- Stops an actuator's rod from turning in its tube, and carries the spring that works the limit switches.
- Datum: rod axis; z = 0 at the spring's middle.
- Rod: 20 mm, from z = -5 forward; behind it, nut corners 19.8 across.
- Two 4 mm set screws at z = 8.5, along ±y, stand 2.8 mm out of the rod.
- Tube bore: R13.5 drawn to a flat at x = 17.8, with four R2.4 splines centred on (-11.4, ±10) and (9.5, ±10).
- Switches and their board fill x above 10.4 from y = -7.6 to 4.6. The switch carrier's floor is at x = 16.8, held by a lip of the tube that fills x = 15.9 to 16.7 above y = 6.6.
- Spring: 3 mm wide, from x = 11.8; its two curls, 14 apart and 1.6 high inside, hook over the ends of a bar at y = 7.6 and need 0.5 mm to spread at each end.
- Free length: z = -16 to 14.
- Torque 1.9 N m, peak 2.4; slides 95 mm, greased; 20,000 a year.

The guide slides on aluminium under torque, so I mould it in acetal. It is a sleeve that fills the bore with 0.2 mm of play a side and follows all four splines. If only two of them bear, each takes about 2400/(2 x 13) = 92 N at the peak. The 25 mm sleeve bears first on a short band at its middle, since the draft leaves its ends another 0.13 mm clear, and wear then lengthens the band.

Toward the switches the sleeve is open, and its lower jaw ends at x = 9.5, 0.9 mm short of them. The upper jaw runs on as a rail, 14.6 mm long and 1.7 thick at its middle. The spring's curls slide on its ends, which the draft thins to 1.55 mm, and a 0.3 mm barb with a square back keeps the spring on.

The mould parts round the middle, and both halves taper by 0.6° from there. The set screws' 4.1 mm holes cross the draw, so they are drilled afterwards in a jig, which saves slides in the tool. The bore is 20.1 mm and passes the nut's corners.

CAD program (build123d, mm):

```python
"""Nut guide."""

import math
from build123d import *

TUBE_R = 15
TUBE_BORE_R, TUBE_INNER_FLAT, TUBE_INNER_HALF = 13.5, 17.8, 7.9
PORTS = [(-11.4, 10), (-11.4, -10)]
INNER_PORTS = [(9.5, 10), (9.5, -10)]  # the two splines next to the tube's flat
TUBE_SCREWS = [*PORTS, *INNER_PORTS]
SPLINE_R = 2.4
MOULD_DRAFT = 0.6
SLIDE_PLAY = 0.2  # a side, of plastic pieces in the tube
GUIDE_X, GUIDE_LENGTH, GUIDE_BORE = 89, 25, 20.1  # names in _X, _Y and _Z keep the actuator's axes, which are z, x and y here; its x starts at the rear pin
GUIDE_JAW_Y, GUIDE_OPENING = 9.5, (-5.5, 5.1)  # where it passes the switches
SET_SCREW_HOLE = 4.1
SET_SCREW_X = 97.5


def polar(origin, radius, angle):
    return origin[0] + radius * math.cos(math.radians(angle)), origin[1] + radius * math.sin(math.radians(angle))


def heading(a, b):
    return math.degrees(math.atan2(b[1] - a[1], b[0] - a[0]))


CAM_WIDTH = 3
CAM_SPAN = 14
RAIL_Y, RAIL_Z, RAIL_THICKNESS, RAIL_LENGTH, RAIL_BARB, RAIL_EDGE = 11.8, 7.6, 1.7, CAM_SPAN + 0.6, 0.3, 0.8  # the barb has a square back; in the tube, the lip in front of the carrier's floor traps the spring too


def teardrop(radius, flat, half):
    """A circle drawn out along two tangents to a flat."""
    angle = heading((0, 0), (flat, half)) + math.degrees(math.acos(radius / math.hypot(flat, half)))
    with BuildSketch() as drop:
        with BuildLine():
            Polyline(polar((0, 0), radius, -angle), (flat, -half), (flat, half), polar((0, 0), radius, angle))
            ThreePointArc(polar((0, 0), radius, angle), (-radius, 0), polar((0, 0), radius, -angle))
        make_face()
    return drop.sketch


def tube_room(play=0):
    """The tube's bore, with the four splines round its screw ports."""
    with BuildSketch() as room:
        add(teardrop(TUBE_BORE_R - play, TUBE_INNER_FLAT - play, TUBE_INNER_HALF - 0.7 * play))
        with Locations(TUBE_SCREWS):
            Circle(SPLINE_R + play, mode=Mode.SUBTRACT)
    return room.sketch


def nut_guide_moulding():
    """Z = 0 is its middle. A sleeve on the rod, keyed by the tube's splines and open toward the switches; its rail carries the cam spring."""
    low, high, barb = RAIL_Z - RAIL_THICKNESS / 2, RAIL_Z + RAIL_THICKNESS / 2, RAIL_Y + CAM_WIDTH + 0.1
    with BuildSketch() as outline:
        with BuildLine():
            Polyline(
                (-TUBE_R, -TUBE_R), (GUIDE_JAW_Y, -TUBE_R), (GUIDE_JAW_Y, GUIDE_OPENING[0]), (0, GUIDE_OPENING[0]), (0, GUIDE_OPENING[1]), (RAIL_Y, GUIDE_OPENING[1]), (RAIL_Y, low),
                (barb, low), (barb, low - RAIL_BARB), (barb + RAIL_EDGE / 2, low - RAIL_BARB), (barb + RAIL_EDGE, low), (barb + RAIL_EDGE, high), (GUIDE_JAW_Y, high), (GUIDE_JAW_Y, TUBE_R), (-TUBE_R, TUBE_R), close=True,
            )
        make_face()
        add(tube_room(SLIDE_PLAY), mode=Mode.INTERSECT)
        Circle(GUIDE_BORE / 2, mode=Mode.SUBTRACT)
    with BuildPart() as guide:
        extrude(outline.sketch, GUIDE_LENGTH / 2, taper=MOULD_DRAFT)
        with Locations((RAIL_Y - 0.15, 0, RAIL_LENGTH / 2)):
            Box(TUBE_R, 2 * TUBE_R, GUIDE_LENGTH, align=(Align.MIN, Align.CENTER, Align.MIN), mode=Mode.SUBTRACT)
        mirror(about=Plane.XY)
    return guide.part


with BuildPart() as guide:
    add(nut_guide_moulding())
    with Locations(Location((0, 0, SET_SCREW_X - GUIDE_X), (90, 0, 0))):
        Cylinder(SET_SCREW_HOLE / 2, 2 * TUBE_R, mode=Mode.SUBTRACT)

result = guide.part
```
